An oval piston drives the jaws of a pneumatic gripper. This part is the rear of its body: the piston runs in it, and it bolts to the robot. Datum: middle of the base, x forwards; sizes in mm.

- Piston: for a 48 x 36 bore, 14 long, resting at x 3.5 and moving 12 forwards. Its seal lies 4 to 7.2 from its rear face and is pushed in from the front.
- Housing: bears at x 26 on feet outside a recess 54 wide that runs to x 32, where a gasket lies. M4 threads at y ±33, z ±8.5. 10 mm sleeves at (-33, -19) and (33, 19).
- Air ducts of 3 mm at y ±23, z 16. The one at -23 feeds the piston's rear; both also end in M5 base ports.
- Robot: M6 at y ±33, z ±19, or M5 screws from the front; sleeves as at the housing.
- Two 4 mm magnetic switches at y ±3, z 22.8.
- Way for a proximity switch along each side, at z 0: radius 6, 1.5 deep.
- 6.5 bar, coolant outside; 800 a year.

The seal slides here for millions of strokes, so the bore decides the process: 7075, milled, hard anodised, then polished.

The floor is 3.5 mm thick and closes the cylinder without another joint. A 20° lead-in, 2 mm long, lets the piston's seal enter from the front. Air reaches the piston's rear through a crescent 3 mm high, milled from the bore into the duct. It ends at x 6.5, and the seal's groove starts at x 7.5, so the seal never crosses its edge.

The tongue stops at x 31.9, 0.1 mm short of the recess's floor. Only the feet round the screws bear, and the gasket's squeeze is fixed by metal.

The mounting holes have a 5.1 mm core under their M6 thread, which lets M5 screws through from the front. The switch slots leave 2.7 mm of wall over the bore.

The model, in CadQuery:

```python
"""Extension. The rear of the gripper's body, in which the piston runs. Origin: the middle of the base."""

from math import atan2, cos, sin

import cadquery as cq

PITCH = {2: 0.4, 3: 0.5, 4: 0.7, 5: 0.8, 6: 1.0}
CLEAR = {3: 3.4, 4: 4.5, 5: 5.5, 6: 6.6}  # ISO 273 medium
SLEEVE_D = 10
SLEEVE_SEAT = 3.5  # depth of a bored sleeve seat
LEAD_IN = 0.3
SEAL_RAMP = 20
THICK, BODY_W = 50, 80
TOP = THICK / 2
FOOT_X = 26
JOINT_X = 32
TONGUE_W, TONGUE_PLAY = 54, 0.2
TONGUE_GAP = 0.1  # the extension bears on the feet alone, round its screws; both steps are held to 0.02
TONGUE_X = JOINT_X - TONGUE_GAP
SCALLOP_R, SCALLOP_DEPTH = 6, 1.5  # way for a proximity switch along each side of the extension
MOUNT_Y, MOUNT_Z = 33, 19
MOUNTS = [(y, z) for y in (-MOUNT_Y, MOUNT_Y) for z in (-MOUNT_Z, MOUNT_Z)]
MOUNT_CORE = 5.1
MOUNT_THREAD = 13
JOINT_SLEEVES = [MOUNTS[0], MOUNTS[3]]
TIE_Z = 8.5
TIE_CBORE = 7.5
TIE_CBORE_DEPTH = 4.5
TIES = [(y, z) for y in (-MOUNT_Y, MOUNT_Y) for z in (-TIE_Z, TIE_Z)]
DUCT_D, DUCT_Y, DUCT_Z = 3, 23, 16  # ducts from the ports to the M5 face ports in the base
DUCTS = [(-DUCT_Y, DUCT_Z), (DUCT_Y, DUCT_Z)]
FACE_PORT_THREAD = 5.5
FEED_D, FEED_W, FEED_REACH = 20, 3, 6  # crescent that opens the duct at y -23 behind the piston
SLOT_Y = 3
SLOT_Z = 22.8
SLOT_D = 4.1
SLOT_MOUTH = 3
SLOTS = [(-SLOT_Y, SLOT_Z), (SLOT_Y, SLOT_Z)]
BORE_L = 48
BORE_W = 36
FLOOR_X = 3.5
BORE_LEAD = 2  # length of the piston seal's lead-in, which opens at SEAL_RAMP from the bore's axis


def across(x):
    """The plane at a station; its sketch coordinates are y and z."""
    return cq.Workplane("YZ", origin=(x, 0, 0))


def hole(spots, d, depth, x=0):
    """The cutter for a hole at each spot, from station x; a negative depth runs towards the base."""
    return across(x).pushPoints(spots).circle(d / 2).extrude(depth)


def core_depth(m, thread):
    """A blind thread is drilled three pitches deeper."""
    return thread + 3 * PITCH[m]


def tapped(spots, m, thread):
    return hole(spots, m, thread).union(hole(spots, m - PITCH[m], core_depth(m, thread)))


def switch_slots(length):
    """Both C slots, right through the part: a drilled bore, opened to the +z face by a narrower mouth."""
    mouths = (
        across(0)
        .pushPoints([(y, (SLOT_Z + TOP) / 2) for y, _ in SLOTS])
        .rect(SLOT_MOUTH, TOP - SLOT_Z)
        .extrude(length)
    )
    return hole(SLOTS, SLOT_D, length).union(mouths)


def is_sleeve_rim(edge):
    x = edge.Center().x
    return abs(edge.radius() - SLEEVE_D / 2) < 1e-4 and min(abs(x), abs(x - FOOT_X)) < 1e-4


FEED_WAY = atan2(DUCT_Z, DUCT_Y - (BORE_L - BORE_W) / 2)
FEED_R = BORE_W / 2 + FEED_REACH - FEED_D / 2
FEED_AT = (-(BORE_L - BORE_W) / 2 - FEED_R * cos(FEED_WAY), FEED_R * sin(FEED_WAY))

extension = (
    cq.Workplane("XY")
    .box(FOOT_X, BODY_W, THICK, centered=(False, True, True))
    .union(
        cq.Workplane("XY").box(TONGUE_X, TONGUE_W - 2 * TONGUE_PLAY, THICK, centered=(False, True, True))
    )
)
scallops = [(way * (BODY_W / 2 + SCALLOP_R - SCALLOP_DEPTH), 0) for way in (-1, 1)]
extension = extension.cut(hole(scallops, 2 * SCALLOP_R, FOOT_X))

# oval bore with the piston seal's lead-in, and the feed from the duct at y -23
extension = (
    extension
    .cut(across(FLOOR_X).slot2D(BORE_L, BORE_W).extrude(TONGUE_X - FLOOR_X))
    .cut(across(TONGUE_X - BORE_LEAD).slot2D(BORE_L, BORE_W).extrude(BORE_LEAD, taper=-SEAL_RAMP))
    .cut(hole([FEED_AT], FEED_D, FEED_W, FLOOR_X))
)

# ducts, face ports, base mount and the joint to the housing
extension = (
    extension
    .cut(hole(DUCTS, DUCT_D, TONGUE_X))
    .cut(tapped(DUCTS, 5, FACE_PORT_THREAD))
    .cut(hole(MOUNTS, 6, MOUNT_THREAD))
    .cut(hole(MOUNTS, MOUNT_CORE, FOOT_X))
    .cut(hole(JOINT_SLEEVES, SLEEVE_D, SLEEVE_SEAT))
    .cut(hole(JOINT_SLEEVES, SLEEVE_D, -SLEEVE_SEAT, FOOT_X))
    .edges("%CIRCLE")
    .filter(is_sleeve_rim)
    .chamfer(LEAD_IN)
    .cut(hole(TIES, TIE_CBORE, TIE_CBORE_DEPTH))
    .cut(hole(TIES, CLEAR[4], FOOT_X))
    .cut(switch_slots(TONGUE_X))
)

result = extension
```
